- Lower half of the clamp that holds a motor mount on a drone's arm. It also carries a lamp and, on some arms, a spray bracket.
- Datum: the axis of the 40 mm carbon tube, under the motor's shaft; X outward, Y across.
- Upper half: ends 0.5 mm above the axis, with M4 threads at X -38 and 34 mm, Y ±25 mm.
- Motor screws at X ±19 mm, Y ±25 mm have 7 mm heads, 21 mm above the axis, and are driven from below.
- Lamp: on the tube's end at X 42 mm, with an M3 screw 23.25 mm below the axis.
- Bracket: a flange on a level face 26.5 mm below the axis, with M4 screws at X -39.5 and -4.5 mm.
- Loads: 211 N of thrust, upward; 30 N sideways by hand on a nozzle 218 mm below the axis.
- Wet; 1,200 a year.

Thrust adds only 53 N to each clamp screw. The bracket is the harder case: 30 N at 191 mm below its seat is 5.7 N m. Its two screws lie on the centreline, so half the seat's width is their lever. An 18 mm wide keel gives 9 mm, so the pair carries about 640 N, 320 N each, in M4 threads cut through 6.5 mm of metal.

The cap is a half ring with 3.5 mm of wall, 87 mm long, milled from 6061-T6. It ends 0.5 mm below the axis; the 1 mm gap to the upper half lets the screws grip the tube. Each screw has an ear 7.5 mm thick with a flat spot for its head. Four 9 mm windows let the motor screws and their key pass with the cap fitted.

The keel runs the full length, so its outer end also holds the lamp's M3 thread. All caps are drilled for the bracket, so one piece fits every arm.

The part in build123d (millimetres):

```python
"""Mount cap."""

import math
from build123d import *

TUBE_D = 40
PITCH = {3: 0.5, 4: 0.7, 5: 0.8, 6: 1.0, 10: 1.5}
CLEAR = {3: 3.4, 4: 4.5, 5: 5.5}
DRILL_POINT = 140
BOX_OUT = 42
BOX_W = 60
SADDLE_IN, SADDLE_W, SPLIT, BOSS_R = -45, 47, 0.5, 5
MOUNT_HOLES = [(x, y) for x in (-38, 34) for y in (-25, 25)]
MOTOR_HOLES = [(x, y) for x in (-19, 19) for y in (-25, 25)]
WINDOW_W, WINDOW_Y = 9, 21.5
LAMP_SCREW_Z = -23.25
LAMP_TAP = 7
CAP_EAR, KEEL_W, KEEL_Z, CAP_SPOT_D = 8, 18, -26.5, 8
STEM_X, HOLDER_HOLE = -22, 17.5
UP, DOWN = (0, 0, 1), (0, 0, -1)


def sin(degrees):
    return math.sin(math.radians(degrees))


def cos(degrees):
    return math.cos(math.radians(degrees))


def tan(degrees):
    return math.tan(math.radians(degrees))


def polar(r, angle, across=0):
    """A point r out along that angle, and so far to its left."""
    return r * cos(angle) - across * sin(angle), r * sin(angle) + across * cos(angle)


def facing(origin, z, x=None):
    """The place at origin whose Z points that way."""
    return Location(Plane(origin=origin, x_dir=x, z_dir=z))


def outline(points, plane=Plane.XY):
    """A closed outline; a third number rounds that corner."""
    with BuildSketch(plane) as sketch:
        Polygon(*[p[:2] for p in points], align=None)
        for p in points:
            if len(p) > 2:
                fillet(sketch.vertices().sort_by_distance((*p[:2], 0))[0], p[2])
    return sketch.sketch


def turn(points, place=Location(), mode=Mode.ADD):
    """Revolves a half section (radius, z) about the Z of a place."""
    revolve(place * outline(points, Plane.XZ), Axis(place), mode=mode)


def pin(d, length, origin=(0, 0, 0), along=UP, mode=Mode.ADD):
    with Locations(facing(origin, along)):
        Cylinder(d / 2, length, align=(Align.CENTER, Align.CENTER, Align.MIN), mode=mode)


def hole(d, depth, origin=(0, 0, 0), along=DOWN):
    pin(d, depth, origin, along, Mode.SUBTRACT)


def core_depth(m, depth):
    """How deep the tap drill goes under a blind thread."""
    return depth + 2 * PITCH[m]


def tapped(m, depth, origin=(0, 0, 0), along=DOWN):
    """A blind thread, with its tap drill and the drill's point."""
    core, deep = (m - PITCH[m]) / 2, core_depth(m, depth)
    turn([(0, 0), (m / 2, 0), (m / 2, depth), (core, depth), (core, deep), (0, deep + core / tan(DRILL_POINT / 2))], facing(origin, along), Mode.SUBTRACT)


def blend(sketch, radius, near):
    """Rounds the corners of a sketch that lie nearest to these points."""
    fillet([sketch.vertices().sort_by_distance((*p, 0))[0] for p in near], radius)


def saddle_plan():
    """The clamp seen from above: an ear for each screw, and a window at each motor screw."""
    with BuildSketch() as plan:
        with Locations(((SADDLE_IN + BOX_OUT) / 2, 0)):
            Rectangle(BOX_OUT - SADDLE_IN, SADDLE_W)
        with Locations(*MOUNT_HOLES):
            Circle(BOSS_R)
        blend(plan, 3.5, [(x - math.copysign(BOSS_R, x), math.copysign(SADDLE_W / 2, y)) for x, y in MOUNT_HOLES])
        for x, y in MOUNT_HOLES:
            side, end = math.copysign(1, y), BOX_OUT if x > 0 else SADDLE_IN
            add(outline([(x, 0), (end, 0), (end, side * SADDLE_W / 2), (x + math.copysign(BOSS_R, x) * cos(50), y + side * BOSS_R * sin(50)), (x, y)]))
        with Locations(*[(x, math.copysign(WINDOW_Y + WINDOW_W / 2, y)) for x, y in MOTOR_HOLES]):
            SlotOverall(2 * WINDOW_W, WINDOW_W, rotation=90, mode=Mode.SUBTRACT)
    return plan.sketch


def cap_section():
    """The mount cap across the tube: a half ring with two flanges and a keel."""
    with BuildSketch(Plane.YZ) as section:
        Circle(SADDLE_W / 2)
        Rectangle(BOX_W + 4, 2 * CAP_EAR)
        y, z = polar(SADDLE_W / 2, math.degrees(math.atan2(KEEL_Z, KEEL_W / 2) + math.acos(SADDLE_W / 2 / math.hypot(KEEL_W / 2, KEEL_Z))))  # the keel's flanks are tangent to the ring
        add(outline([(-KEEL_W / 2, KEEL_Z), (KEEL_W / 2, KEEL_Z), (y, z), (-y, z)]))
        blend(section, 3.2, [(i * SADDLE_W / 2, -CAP_EAR) for i in (-1, 1)])
        with Locations((0, -SPLIT)):
            Rectangle(2 * BOX_W, BOX_W, align=(Align.CENTER, Align.MIN), mode=Mode.SUBTRACT)
    return section.sketch


with BuildPart() as cap:
    extrude(Pos(SADDLE_IN, 0, 0) * cap_section(), BOX_OUT - SADDLE_IN, dir=(1, 0, 0))
    extrude(saddle_plan(), -KEEL_Z, dir=DOWN, mode=Mode.INTERSECT)
    hole(TUBE_D, BOX_OUT - SADDLE_IN, (SADDLE_IN, 0, 0), (1, 0, 0))
    for x, y in MOUNT_HOLES:
        hole(CLEAR[4], CAP_EAR, (x, y, 0))
        hole(CAP_SPOT_D, -KEEL_Z, (x, y, -CAP_EAR))
    for side in (-1, 1):
        hole(4, -KEEL_Z, (STEM_X + side * HOLDER_HOLE, 0, 0))
    tapped(3, LAMP_TAP, (BOX_OUT, 0, LAMP_SCREW_Z), (-1, 0, 0))

result = cap.part
```
